On each side of a crawler a hydraulic travel motor sticks 65 mm out of the inboard face of a 10 mm upright plate, and both the motor and the plate need help: the motor against stones, the plate against bending. The belt pulls on the drive with up to 14 kN along the track, 85 mm outboard of the plate's middle, and the plate, 240 mm high, stands free from 170 mm ahead of the drive's axis. Around that axis the motor's screw heads reach a radius of 92 mm; a cross tube lies 95 to 215 mm ahead with its underside 20 mm below the axis and its top 60 mm above, and two 16 mm hoses leave forward over it. The frame's side is 130 mm inboard of the plate, a flat guard will close the inboard side, and 120 are needed yearly.

Left alone, the plate sees 14 kN × 85 mm = 1.19 kN m across its thin direction, about 300 MPa on 10 × 240 mm. A strip welded to it on edge can shield the motor and act as the plate's flange.

I use 8 mm S355, 82 mm wide, laser-cut as a straight strip and rolled. With the top flange alone the stress ahead of the drive falls to roughly 60 MPa. The top therefore runs 290 mm forward of the axis, well past the start of the free length.

The inside radius of 100 mm clears the screw heads by 8 mm. The strip wraps 225 degrees round the rear and underside, then rises at 45 degrees to end under the cross tube. The front stays open above the tube for the hoses. The width covers the motor with 17 mm over. The shape is symmetrical across its width, so one piece fits both sides.

The model, in CadQuery:

```python
"""Drive hood. About the drive's axis, with x rearward, y up and z = 0 in the middle of its width. Its top runs forward past the start of the plate's free length, and its ramp ends under the cross tube"""

import math
import cadquery as cq

TRACK_Z = 235
BELT_PITCH, BELT_LINKS, SPROCKET_TEETH = 52.5, 50, 18
WHEEL_X = (BELT_LINKS - SPROCKET_TEETH) * BELT_PITCH / 4
SHROUD_R, SHROUD_T, SHROUD_W, SHROUD_FROM, SHROUD_WRAP = 100, 8, 82, 130, 225  # round a travel motor, as the flange of the plate that carries it
CROSS_TUBE = (120, 80, 6, 12)
CROSS_AT = (265, 255)


def polar(r, angle, about=(0, 0)):
    return about[0] + r * math.cos(math.radians(angle)), about[1] + r * math.sin(math.radians(angle))


end, below = 90 - SHROUD_WRAP, CROSS_AT[1] - CROSS_TUBE[1] / 2 - TRACK_Z
ramp = (below - polar(SHROUD_R, end)[1]) / math.sin(math.radians(end - 90))
side = lambda r: [(SHROUD_FROM - WHEEL_X, r), (0, r), polar(r, (90 + end) / 2), polar(r, end), polar(ramp, end - 90, polar(r, end))]
inner, outer = side(SHROUD_R), side(SHROUD_R + SHROUD_T)
hood = (
    cq.Workplane("XY")
    .moveTo(*inner[0])
    .lineTo(*inner[1])
    .threePointArc(inner[2], inner[3])
    .lineTo(*inner[4])
    .lineTo(*outer[4])
    .lineTo(*outer[3])
    .threePointArc(outer[2], outer[1])
    .lineTo(*outer[0])
    .close()
    .extrude(SHROUD_W / 2, both=True)
)

result = hood
```
